A deck cradle holds a round hull, 318 mm in diameter, in upright saddles. Each has a 20 mm plastic core, on whose 6 mm rubber pad the hull rests. The core needs a metal plate on each face to take the strap loads: this part. Two per vehicle make 24 a year, and one drawing must suit both faces.

Datum is the hull's axis, x across and z up. The saddle stands on a tray at z = -207. Angles that hold two strap anchors are fixed through the whole saddle by M6 screws at x = ±200 and ±280, each at z = -128, -150 and -172. Each anchor pulls with 3.5 kN.

The outline must also serve another saddle, where M10 strap bolts sit at x = ±330, z = -101. The core will be drilled to suit your plate. Metal must never touch the hull, even with the pad crushed flat. Salt spray.

The plate is 6 mm 6061, laser-cut and left bare. That leaves 2.6 mm of metal under a countersunk M6 head, so the heads can lie flush.

Between its flat tops, at z = -98, the plate falls in a vee of 24 degrees with a 60 mm radius at the bottom. The vee's sides pass 17 mm from the hull. If the pad is crushed flat the hull sinks 6 mm and still clears the metal. About 20 mm of plate is left over the tray in the middle.

The ears are 44 across, with 11 mm eyes for the strap bolts of the other saddle. The twelve holes for the angles are countersunk, so that either face can take the heads.

Eight more M6 screws tie the plate to the core. Their pattern is lopsided on purpose: with the same plate turned round on the other face, the two sets of screws miss each other in the core.

CAD program (build123d, mm):

```python
"""Aft saddle cheek: the fore saddle's plate, with holes for the strap anchors' angles.

Drawn flat from the hull's axis: y is the height, and z runs outward from the core's face.
"""

from math import radians, tan
from build123d import *

TRAY_TOP = -207
CORE_T = 20
CHEEK_T = 6
SADDLE_X = 312
SADDLE_TOP = -98
EAR = (330, -101, 22)
WING_STRAP_X = 240
EYE_D = 11
LUG_ANGLE_Z = -150
ANGLE_HOLE = 30
ANGLE_PITCH = 22
SCREWS = {3: (0.5, 3.4, 5.5, 2.5), 4: (0.7, 4.5, 7, 3), 5: (0.8, 5.5, 8.5, 4), 6: (1, 6.6, 10, 5), 8: (1.25, 9, 13, 6), 10: (1.5, 11, 16, 8), 16: (2, 17.5, 24, 14)}
BOTH = (1, -1)
CHEEK_HOLES = [(-302, -192), (-302, -150), (-181, -128), (-181, -192), (-70, -197), (150, -168), (205, -192), (290, -192)]
ANGLE_HOLES = [(s * WING_STRAP_X + side * (CORE_T / 2 + ANGLE_HOLE), LUG_ANGLE_Z + k * ANGLE_PITCH) for s in BOTH for side in BOTH for k in (-1, 0, 1)]


def turned(outline):
    return Solid.revolve(Face(Wire.make_polygon([(r, 0, z) for r, z in outline])), 360, Axis.Z)


class Turned(BasePartObject):
    """A body of revolution about z through points (radius, z)."""

    def __init__(self, *outline, mode=Mode.ADD):
        super().__init__(Part() + turned(outline), mode=mode)


class Countersunk(Turned):
    """A clearance hole for an ISO 10642 screw, whose head ends on the face."""

    def __init__(self, size, depth, lift=1.0):
        head, clear = 1.12 * size, SCREWS[size][1] / 2
        super().__init__((0, lift), (head + lift, lift), (clear, clear - head), (clear, -depth), (0, -depth), mode=Mode.SUBTRACT)


def saddle_section(top_x, slope):
    """An ear at each side, and between them a vee that falls from top_x at that slope."""
    x, z, r = EAR
    side = [(SADDLE_X, TRAY_TOP), (SADDLE_X, -175), (x + r * 0.7, z - r * 0.7), (x, SADDLE_TOP), (top_x, SADDLE_TOP)]
    with BuildSketch(mode=Mode.PRIVATE) as section:
        Polygon(*side, (0, SADDLE_TOP - top_x * tan(radians(slope))), *((-a, b) for a, b in reversed(side)), align=None)
        fillet([v for v in section.vertices() if abs(v.X) < 1 or abs(v.Y + 175) < 1], 60)
        with Locations((x, z), (-x, z)):
            Circle(r)
            Circle(EYE_D / 2, mode=Mode.SUBTRACT)
    return section.sketch


def make_fore_saddle_cheek():
    with BuildPart() as cheek:
        extrude(saddle_section(212, 24), CHEEK_T)
        with Locations(*((x, z, CHEEK_T) for x, z in CHEEK_HOLES)):
            Countersunk(6, CHEEK_T)
    return cheek.part


with BuildPart() as cheek:
    add(make_fore_saddle_cheek())
    with Locations(*((x, z, CHEEK_T) for x, z in ANGLE_HOLES)):
        Countersunk(6, CHEEK_T)

result = cheek.part
```
